A small circuit board that reads temperature sensors rides on the outside of a sewer machine and needs a watertight housing, which also closes a window in the machine's body. The board measures 30 x 94 x 1.6 mm with M3 holes at 20 x 86 mm; four M5 x 0.5 panel sockets, with 6.5 mm plugs, must face along the body, away from its end. Measured from that end, the 120 mm long seat has a window 38 mm wide from 35 to 102 mm and M4 threads at 9, 43, 77 and 111 mm, 26.5 mm either side of the centre, for button-head screws with 7.6 mm heads; 30 boxes are needed a year.

The box is lid and housing in one, milled from a block of 6061, so the gasket round the window is its only long joint.

Its foot is a 4 mm plate of 66 x 120 mm with eight screw holes. On it stands a pod 40 mm wide, 104 mm long and, measured from the gasket, 33 mm high. At that width the screw heads keep 2.7 mm of clearance from the pod, and the 34 mm room inside takes the board with 2 mm to spare on each side.

The board goes in from the open side and is screwed to a ledge at each end, 23 mm up, with blind M3 threads that don't pierce the roof.

The sockets screw into the 3 mm end wall at heights of 9 and 18.5 mm, 10 mm apart, which keeps them below the board and leaves at least 3 mm between plugs. Corner radii of 5.5 mm suit a 10 mm cutter.

The part in CadQuery (millimetres):

```python
"""Sensor box."""

import cadquery as cq

PITCH = {2.5: 0.45, 3: 0.5, 4: 0.7, 5: 0.8, 6: 1, 8: 1.25, 10: 1.5}
CLEAR = {2.5: 2.7, 3: 3.4, 4: 4.5, 5: 5.5, 6: 6.6}
BOARD_TAP = 6
HUB_L = 106
CAP_T = 14
COVER_W = 66
COVER_L = HUB_L + CAP_T
COVER_T = 4
COVER_CORNER = 3
COVER_SCREW_T = 26.5
COVER_SCREW_AT = (9, 43, 77, 111)
POD_W, POD_H, POD_AT, POD_WALL, POD_CORNER, POD_LEDGE, POD_LEDGE_H = 40, 33, (8, 112), 3, 5.5, 11, 7
JACK_D = 5
JACK_T = 5
JACK_Z = (9, 18.5)
SENSOR_BOARD_HOLES = (20, 86)
COVER_SCREWS = [(side * COVER_SCREW_T, at) for side in (-1, 1) for at in COVER_SCREW_AT]
POD_L, POD_MID, POD_SEAT = POD_AT[1] - POD_AT[0], sum(POD_AT) / 2, POD_H - POD_WALL - POD_LEDGE_H
JACKS = [(side * JACK_T, z) for side in (1, -1) for z in JACK_Z]


def tap_drill(d, depth, pitch=None):
    """Diameter and depth of the drill under a blind thread."""
    pitch = pitch or PITCH[d]
    return round(d - pitch, 1), depth + 2 * pitch


def board_holes(d, depth):
    return (
        cq.Workplane("XY", origin=(0, POD_MID, POD_SEAT))
        .rarray(*SENSOR_BOARD_HOLES, 2, 2)
        .circle(d / 2)
        .extrude(depth)
    )


def cover_plate(thickness):
    return (
        cq.Workplane("XY")
        .box(COVER_W, COVER_L, thickness, centered=(True, False, False))
        .edges("|Z")
        .fillet(COVER_CORNER)
        .faces(">Z")
        .workplane(origin=(0, 0, thickness))
        .pushPoints(COVER_SCREWS)
        .hole(CLEAR[4])
    )


def pod_block(height, inset=0, ends=0):
    return (
        cq.Workplane("XY", origin=(0, POD_MID, 0))
        .box(POD_W - 2 * inset, POD_L - 2 * (inset + ends), height, centered=(True, True, False))
        .edges("|Z")
        .fillet(POD_CORNER)
    )


jack_holes = (
    cq.Workplane("XZ", origin=(0, POD_AT[1], 0))
    .pushPoints(JACKS)
    .circle(JACK_D / 2)
    .extrude(POD_WALL)
)

result = (
    cover_plate(COVER_T)
    .union(pod_block(POD_H))
    .cut(pod_block(POD_SEAT, POD_WALL))
    .cut(pod_block(POD_H - POD_WALL, POD_WALL, POD_LEDGE))
    .cut(jack_holes)
    .cut(board_holes(3, BOARD_TAP))
    .cut(board_holes(*tap_drill(3, BOARD_TAP)))
)
```
